We need the catch pin for a robot joint's brake: 6,000 a year, one design for two joint sizes.

Heights are from the mouth of its hole in an aluminium housing. The hole is reamed 5 mm for 17 mm, then 4.8 mm to 25 mm deep. A 4.4 mm coil spring at the bottom lifts the pin with about 1 N. A spoked star, 1.9 mm thick, turns with its underside at 4.0 mm; its tips end 2.5 mm short of the pin's axis. Raised, the pin must block the whole thickness of a spoke. Lowered, it must clear the star by about 1 mm.

From above, a 2.4 mm solenoid plunger pushes the pin's top down to 6.7 mm. The solenoid's nose, at 10.2 mm, stops the pin's rise. A catch at full speed may hit it with an estimated 1.1 kN. It works dry and indoors.

The pin must slide under 1 N yet survive a sideways blow. It's turned from 23MnB4 bar and hardened to 42 HRC.

The 16 mm shank is 4.84 mm across, loose enough to slide freely. Raised, it still has 12 mm in the reamed hole. The blow acts about 5 mm above the mouth: 1,100 × 5 / 11.1 = 495 MPa of bending, well below what steel of that hardness bears.

The 9 mm head reaches under the spoke tips. It is 2.5 mm thick, so when raised it spans 4.04 to 6.54 mm and covers practically the whole star. Lowered, its top is at 3.0 mm, 1 mm clear.

A 3.8 mm stem carries the flat top up to the plunger. It passes the spoke tips with 0.6 mm to spare, and the nose stops it after 3.5 mm of lift.

CAD program (CadQuery, mm):

```python
"""Brake pin. The housing alone guides it and takes the star's blow; the solenoid's plunger only pushes on its flat top.

Z = 0 is the underside of the head: 0.5 mm above the hole's mouth with the pin lowered, 4.04 mm with it raised.
"""

import cadquery as cq

PIN_D, PIN_SHANK, PIN_HEAD_D, PIN_HEAD_T, PIN_STEM_D, PIN_STEM = 5, 16, 9, 2.5, 3.8, 3.7
PIN_PLAY = 0.08

shank = cq.Workplane("XY").circle(PIN_D / 2 - PIN_PLAY).extrude(-PIN_SHANK).faces("<Z").edges().chamfer(0.2)
head = cq.Workplane("XY").circle(PIN_HEAD_D / 2).extrude(PIN_HEAD_T).faces(">Z").edges().chamfer(0.1)
stem = (
    cq.Workplane("XY")
    .workplane(offset=PIN_HEAD_T)
    .circle(PIN_STEM_D / 2)
    .extrude(PIN_STEM)
    .faces(">Z")
    .edges()
    .chamfer(0.2)
)

result = shank.union(head).union(stem)
```
